Twelve coils, one to a tooth and four in series to a phase, drive a 400 W servo motor. Each is wound on its loose, insulated tooth before the core is closed.
- Torque: 1.27 N·m continuous from no more than 3.5 A; each turn per coil gives 0.0084 N·m per ampere.
- Copper heat: at most 60 W for all twelve, when hot.
- Former: tooth 3.6 mm wide and 40.6 mm long, with a 0.2 mm liner on each flank and rounded end saddles 3.1 mm high.
- Room along the tooth: from 17.5 to 24.7 mm from the motor's axis.
- Room to the side: up to the slot's middle, 15° from the tooth's middle.
- Terminals: two 0.7 mm pins at the rear end, 25.6 mm from the axis and 3.4 mm to either side.
- Rear end: the pins stand in a wall 4.6 mm high, with a 0.75 mm groove for the coil's start, 2.4 mm from the tooth's middle. The connection ring lies 7.5 mm above the core.
- Output: 720,000 coils a year.

The current limit sets the least number of turns: 1.27/(3.5 × 0.0084) = 43.2, so 44. Fifty turns of 0.6 mm copper fit, and they bring the current down to 3.0 A.

The slot widens outward, so the layers get shorter: 10, 10, 10, 9, 7 and 4 turns, with the short ones near the yoke. Each layer lies in the valleys of the one below, so layers stand 0.56 mm apart instead of 0.65.

An average turn is about 0.11 m long. All 600 turns in hot copper lose 3.0² × 0.0229 × 66/0.283 = 48 W, inside the limit.

The wire runs straight down the flanks and moves on to its next place only in the bends at the tooth's ends, so the layers stay nested in the slot. Where a layer starts short of the end of the one below, the wire leaps back over it. The enamel adds 0.024 mm a side. Both tails end beside their pins at the rear. The model leaves out their wraps, two turns round each pin, which hold them for soldering. Class 200 enamel doesn't come off in the solder, so the ends must be stripped bare before they are wrapped.

The model, in build123d:

```python
"""Coil. Each tail is wrapped round its pin and soldered there; the wraps are left out, and the tails drawn straight against the pins."""

from math import cos, radians, tan
from build123d import *

SHEETS = 116
SHEET_T = 0.35
STACK_L = SHEETS * SHEET_T
TOOTH_W = 3.6
SLOT_BACK = 24.7
LINER_T = 0.2
LINER_OUT = 2.3
LINER_PLAY = 0.03
SADDLE_CORNER = 0.6
WALL_H = 4.6
REST_H = 7.5
PIN_AT = (25.6, 3.4)
PIN_D = 0.7
WIRE, ENAMEL = 0.6, 0.024                      # IEC 60317-13 winding wire, class 200: copper, and its coat a side
WIRE_PITCH, WIRE_RIDE = 0.65, 0.1              # the thickest wire of that size; each layer rides higher over the ends, where it crosses the one below
LAYER_PITCH, WIRE_SWING = WIRE_PITCH * cos(radians(30)), 0.07  # it swings out where it climbs to the next layer
LAYERS = [(0, 9.5), (9.5, 0), (0, 9.5), (8.5, 0), (0, 6.5), (3.5, 0)]  # first and last place of each nested layer: 50 turns
FIRST_PLACE = (SLOT_BACK - LINER_PLAY - LINER_T - WIRE_PITCH / 2 - WIRE_SWING, TOOTH_W / 2 + LINER_PLAY + LINER_T + WIRE_PITCH / 2)


def turns():
    """The wire's corners (x, y, z, radius), two at each end of the tooth; z = 0 is the middle of the stack."""
    corners, swing = [], dict(zip(LAYERS[0], (WIRE_SWING, -WIRE_SWING)))
    for layer, (first, last) in enumerate(LAYERS):
        y, way, count = FIRST_PLACE[1] + layer * LAYER_PITCH, 1 if last > first else -1, round(2 * abs(last - first)) + 1
        radius = y - TOOTH_W / 2 + SADDLE_CORNER
        z = STACK_L / 2 + LINER_OUT + radius + layer * WIRE_RIDE
        for k in range(count):                 # down one side of the tooth and up the other, half a place further each time
            place, side = first + way * k / 2, (-1) ** k
            x = FIRST_PLACE[0] - place * WIRE_PITCH + swing.get(place, 0)
            corners += [(x, side * y, side * z, radius), (x, side * y, -side * z, radius)]
        if layer + 1 < len(LAYERS) and LAYERS[layer + 1][0] != last:  # the next layer is shorter: the wire leaps back over this one
            corners[-1] = (x, -y, z + LAYER_PITCH + WIRE_RIDE, radius)
    return corners


def tails():
    """Their corners: the first comes from its pin through the wall's groove, the last passes over the wall."""
    (x0, y0, *_), (x1, y1, *_), (px, py) = TURNS[0], TURNS[-1], PIN_AT
    wall, top, touch, groove, bend = STACK_L / 2 + WALL_H, STACK_L / 2 + REST_H - 0.4, (PIN_D + WIRE) / 2 + ENAMEL, SLOT_BACK + WIRE / 3, 2 * WIRE
    return ([(px, py - touch, top), (px, py - touch, wall + 1.4, bend), (groove, y0, wall + 0.3, bend), (groove, y0, wall - 0.9, bend), (x0, y0, wall - 2, bend)],
            [(x1, y1, wall + 0.1, bend), (px, -py - touch, wall + 1.3, bend), (px, -py - touch, top)])


TURNS = turns()
START_TAIL, END_TAIL = tails()
CROSSINGS = list(zip(TURNS[1:-1:2], TURNS[2::2]))


def is_leap(a, b):
    return abs(a[0] - b[0]) > 2 * WIRE


def wire_bends():
    """Each bend's start and end, with the wire's heading there. The winder's guide moves on in the bends, so the wire lies square across the tooth's end."""
    def plain(corners):
        for before, (*corner, radius), after in zip(corners, corners[1:], corners[2:]):
            come, go = (Vector(*corner) - Vector(*before[:3])).normalized(), (Vector(*after[:3]) - Vector(*corner)).normalized()
            back = radius * tan(radians(come.get_angle(go)) / 2)
            yield Vector(*corner) - come * back, come, Vector(*corner) + go * back, go, radius

    yield from plain(START_TAIL + TURNS[1:2])
    for a, b in CROSSINGS:
        middle, level = (a[0] + b[0]) / 2, (a[2] + b[2]) / 2
        bends = plain([(a[0], a[1], 0), a, b, (b[0], b[1], 0)] if is_leap(a, b) else [(middle, a[1], 0), (middle, a[1], level, a[3]), (middle, b[1], level, b[3]), (middle, b[1], 0)])
        (start, *first), (*second, end, go, radius) = bends
        yield Vector(a[0], start.Y, start.Z), *first
        yield *second, Vector(b[0], end.Y, end.Z), go, radius
    yield from plain(TURNS[-2:-1] + END_TAIL)


def helical_bend(start, come, end, go, radius):
    """Poles of a bend that is round as seen along its axis, moves evenly along that axis, and runs smoothly into both straights."""
    reach, axis = 4 / 3 * radius * tan(radians(come.get_angle(go)) / 4), come.cross(go).normalized()
    a, b, lead = start + come * reach, end - go * reach, axis * (0.45 * (end - start).dot(axis))
    return [start, start * 0.4 + a * 0.6, start * 0.1 + a * 0.6 + b * 0.3 + lead, a * 0.3 + b * 0.6 + end * 0.1 - lead, b * 0.6 + end * 0.4, end]


with BuildPart() as part:
    with BuildLine() as path:
        here = Vector(*START_TAIL[0])
        for start, come, end, go, radius in wire_bends():
            Line(here, start)
            Bezier(*helical_bend(start, come, end, go, radius))
            here = end
        Line(here, END_TAIL[-1])
    with BuildSketch(Plane.XY.offset(START_TAIL[0][2])):
        with Locations(START_TAIL[0][:2]):
            Circle(WIRE / 2 + ENAMEL)
    sweep(path=path.line, clean=False)

result = part.part
```
